One person with a socket must be able to tighten a crawler's rubber track. This part turns in a fixed plate and drives a hollow rod rearward.

Datum: the plate's rear face, in mm.

- Plate: 20 thick, hole 25, with a 4 mm washer (25 x 44) on each face. A standard M24 nut, 21.5 high, locks the setting from the front.
- Rod: front end 114 behind the datum with a new track. It must come 100 forward, where it stops against this part, and go 20 back as the track wears.
- Inside the rod: a 22.5 bore for 145, then M20 x 2.5 thread for 30, then a 21 bore for 121.
- The rod can't turn.
- Thrust: 5 kN while turning, 17.4 kN in a shock.
- Mud outside the rod, grease inside.
- 240 a year.

It is a long, stepped, round part, turned from C45 bar and zinc plated; only the hexagon is milled.

A collar, 32 across and 10 thick, bears on the rear washer. Its other face lies 14 behind the datum, exactly where the rod has to stop. At 17.4 kN the ring under it sees 56 MPa.

Behind the collar a 22 mm shank, 135 long, fills the rod's sheath and keeps mud from the thread. The M20 thread starts at 141 and ends at 295 from the collar. At least 28 of the rod's 30 mm of thread are therefore engaged at both ends of travel. In a shock the relief ahead of the thread, 16.25 across, carries 84 MPa.

Ahead of the collar, 16 mm of plain 24 mm diameter turns in the plate. Then come a relief and an M24 thread for the lock nut. The end hexagon is 17 across flats, small enough for that nut to pass over. Setting the track takes about 20 N m.

CAD program (build123d, mm):

```python
"""Tension screw. Its collar's rear face is at z = 0 and ends the rod's travel. Ahead of the collar are the lock nut's thread and a hexagon for a socket."""

from build123d import *

SLACKEN = 100
WEAR_RESERVE = 20
SHEATH_L = 145
ROD_NUT_L = 30
SCREW_D, SHANK_D, SHANK_L, COLLAR_D, COLLAR_L = 20, 22, 135, 32, 10
LOCK_D, LOCK_L, LOCK_PLAIN, HEX_AF, HEX_L, RELIEF_L = 24, 56, 16, 17, 20, 6
COARSE = {8: 1.25, 10: 1.5, 12: 1.75, 20: 2.5, 24: 3}
SCREW_L = SHEATH_L + ROD_NUT_L + WEAR_RESERVE + SLACKEN  # from the collar
LEAD_IN = 1


def under_root(d):
    """Diameter of a thread's relief and of its first chamfer."""
    return d - 1.5 * COARSE[d]


root, neck = under_root(SCREW_D) / 2, under_root(LOCK_D) / 2
rise, lock_rise = SCREW_D / 2 - root, LOCK_D / 2 - neck
plain, lock_end = -COLLAR_L - LOCK_PLAIN, -COLLAR_L - LOCK_L
tip = lock_end - HEX_L
with BuildPart() as screw:
    with BuildSketch(Plane.XZ):
        Polygon((0, tip), (neck - 2 * LEAD_IN, tip), (neck, tip + 2 * LEAD_IN), (neck, lock_end), (LOCK_D / 2, lock_end + lock_rise), (LOCK_D / 2, plain - RELIEF_L),
                (neck, plain - RELIEF_L), (neck, plain), (LOCK_D / 2, plain), (LOCK_D / 2, -COLLAR_L), (COLLAR_D / 2, -COLLAR_L), (COLLAR_D / 2, 0),
                (SHANK_D / 2, 0), (SHANK_D / 2, SHANK_L - LEAD_IN), (SHANK_D / 2 - LEAD_IN, SHANK_L), (root, SHANK_L), (root, SHANK_L + RELIEF_L),
                (SCREW_D / 2, SHANK_L + RELIEF_L), (SCREW_D / 2, SCREW_L - rise), (root, SCREW_L), (0, SCREW_L), align=None)
    revolve(axis=Axis.Z)
    with BuildSketch(Plane.XY.offset(tip)):
        Circle(LOCK_D / 2)
        RegularPolygon(HEX_AF / 2, 6, major_radius=False, mode=Mode.SUBTRACT)
    extrude(amount=HEX_L, mode=Mode.SUBTRACT)

result = screw.part
```
